Four thin cables come down the middle of a robot's forearm, just behind a motor. They twist by 150° each way, and must be held there by two clips. This part carries the clips.

x runs from the mounting ring's face away from the motor, y across, z up from the roll axis.
- Ring: two M4 threads at y = ±45, z = -12.5.
- Motor end: Ø54 to x = 11, cable glands to x = 17.
- Clip 1 holds a pair along x, at y = -7. Its M5 screw is at (38, -21).
- Clip 2 holds a pair through (25, 25), slanting at 45°. Its M5 screw is at (34.9, 34.9).
- Both clips sit on a face at z = -7.7.
- Room: a bore of Ø110. On its floor, screw heads of Ø8.5 stand on Ø100 from x = 42, one every 22.5° from the y axis.
- 200 a year.

The seat lies behind the motor and the threads lie beside it, so the shape is a U, cut by laser from 9.5 mm S235 and zinc-plated. No bend is needed: the M4 screws run lengthwise through the legs, in 4.5 mm holes that leave 2.5 mm of steel above and below.

The legs stand 60 mm apart and clear the motor's end by 3 mm on each side. The crossbar lies from x = 28 to 43, 11 mm behind the glands. It is thick enough to tap M5 straight through for both clips.

The legs reach out to y = ±50 for their screws, but the bar is only ±41 wide. The step gives the M4 heads their seat, and keeps the bar's ends about 1 mm off the screw heads on the bore's floor.

The model, in CadQuery:

```python
"""Clip bridge. Its two legs straddle the motor's end.

Here the mounting ring's face is at x = 369, and z = 0 is the plate's underside, 17.2 below the roll axis.
"""

import math
import cadquery as cq

THICK_PLATE = 9.53
CLEARANCE = {3: 3.4, 4: 4.5, 5: 5.5, 6: 6.6, 8: 9, 10: 11, 12: 13.5}


def polar(radius, angle, at=(0, 0)):
    return at[0] + radius * math.cos(math.radians(angle)), at[1] + radius * math.sin(math.radians(angle))


CLIP_REACH = 14
NECK_RING_FACE = 369
BRIDGE_LEG = 392
BRIDGE_BAR = (397, 412)
BRIDGE_HALVES = (30, 41, 50)
J5_CLIP_AT = (407, -7)
J6_CLIP_AT = (394, 25)
J6_CLIP_ANGLE = 135
BRIDGE_THREADS = [polar(CLIP_REACH, -90, J5_CLIP_AT), polar(CLIP_REACH, J6_CLIP_ANGLE - 90, J6_CLIP_AT)]  # M5
BRIDGE_HOLES = [(y, THICK_PLATE / 2) for y in (-45, 45)]  # for M4 screws

(inner, bar, outer), (front, rear) = BRIDGE_HALVES, BRIDGE_BAR
half = [(rear, bar), (BRIDGE_LEG, bar), (BRIDGE_LEG, outer), (NECK_RING_FACE, outer), (NECK_RING_FACE, inner), (front, inner)]

part = (
    cq.Workplane("XY")
    .polyline(half + [(x, -y) for x, y in half[::-1]])
    .close()
    .extrude(THICK_PLATE)
    .edges("|Z")
    .filter(lambda edge: edge.Center().x > front - 1)
    .fillet(4)
    .faces(">Z")
    .workplane(origin=(0, 0, 0))
    .pushPoints(BRIDGE_THREADS)
    .hole(5)
)

leg_holes = (
    cq.Workplane("YZ", origin=(NECK_RING_FACE, 0, 0))
    .pushPoints(BRIDGE_HOLES)
    .circle(CLEARANCE[4] / 2)
    .extrude(BRIDGE_LEG - NECK_RING_FACE)
)

result = part.cut(leg_holes)
```
